Inside a robot joint, loose wires lie above a live circuit board. Please design the plate that keeps them off it.

Take the joint's axis as centre, with x toward the side port. The plate rests on six M3 standoffs at radius 66 mm, the first at 30° and the rest every 60°. A second set screws in from above and holds the joint's lid. The housing is 142 mm across inside. A solenoid 16 mm in diameter stands on the board at radius 34 and 115° and rises through the plate's level. Plugs that must be reached from above fill the area from x = 23 to 50, between y = -27 and 27. The board is cut away beyond them, and the wires from the side port and the motor come up there. The wires go down on the axis through a slit rubber grommet made for a 17 mm hole.

The load is the pull of the wires and of the lid's M3 screws at 0.4 N m. We build 8,000 a year.

A flat disc does the job, so it is 1.5 mm 5052-H32 sheet. A compound die cuts outline and holes in one stroke, which keeps the six screw holes true to each other.

The disc is 141 mm across, 0.5 mm clear of the housing all round. That leaves 2.8 mm of metal outside each 3.4 mm hole. The window for the plugs starts at x = 21, is 57 mm wide and runs out through the rim. It stops 2.8 mm short of the nearest screw holes.

The solenoid gets a round 19 mm hole, with 1.5 mm of air round it, so the plate can be lifted off without touching it. A slot open at the rim would lift off just as well, but beyond the solenoid it would leave a gap 19 mm wide and 28 mm long over the live board, where a wire can drop through. Outer corners are rounded to 2 mm, as wires lie against them. That doesn't remove the die's burr, which can cut their insulation, so both faces are brushed after the die, until every edge, those of the holes included, is free of burr and broken by about 0.2 mm.

The part in CadQuery (millimetres):

```python
"""Large cover plate. Keeps the wires off the board; it is open at the plugs and round the solenoid."""

import math
import cadquery as cq

PIN_ANGLE = 115
SOLENOID_D = 16
COVER_T = 1.5
METRIC = {3: (0.5, 3.4, 5.5, 2.5), 4: (0.7, 4.5, 7, 3), 5: (0.8, 5.5, 8.5, 4), 6: (1, 6.6, 10, 5), 8: (1.25, 8.5, 13, 6)}

tube_bore = 15
pin_r = 34
posts = (30, 90, 150, 210, 270, 330)
post_r = 66
window = (21, 28.5)
cover_hole = tube_bore + 2


def polar(r, angle):
    return r * math.cos(math.radians(angle)), r * math.sin(math.radians(angle))


post_spots = [polar(post_r, angle) for angle in posts]

result = (
    cq.Workplane("XY")
    .circle(post_r + 4.5)
    .extrude(COVER_T)  # every edge is brushed free of burr and broken by about 0.2, as wires lie against it
    .moveTo(window[0] + 30, 0)
    .rect(60, 2 * window[1])
    .cutThruAll()
    .edges("|Z")
    .fillet(2)
    .pushPoints([polar(pin_r, PIN_ANGLE)])
    .circle(SOLENOID_D / 2 + 1.5)
    .cutThruAll()
    .pushPoints([(0, 0)])
    .circle(cover_hole / 2)
    .cutThruAll()
    .pushPoints(post_spots)
    .circle(METRIC[3][1] / 2)
    .cutThruAll()
)
```
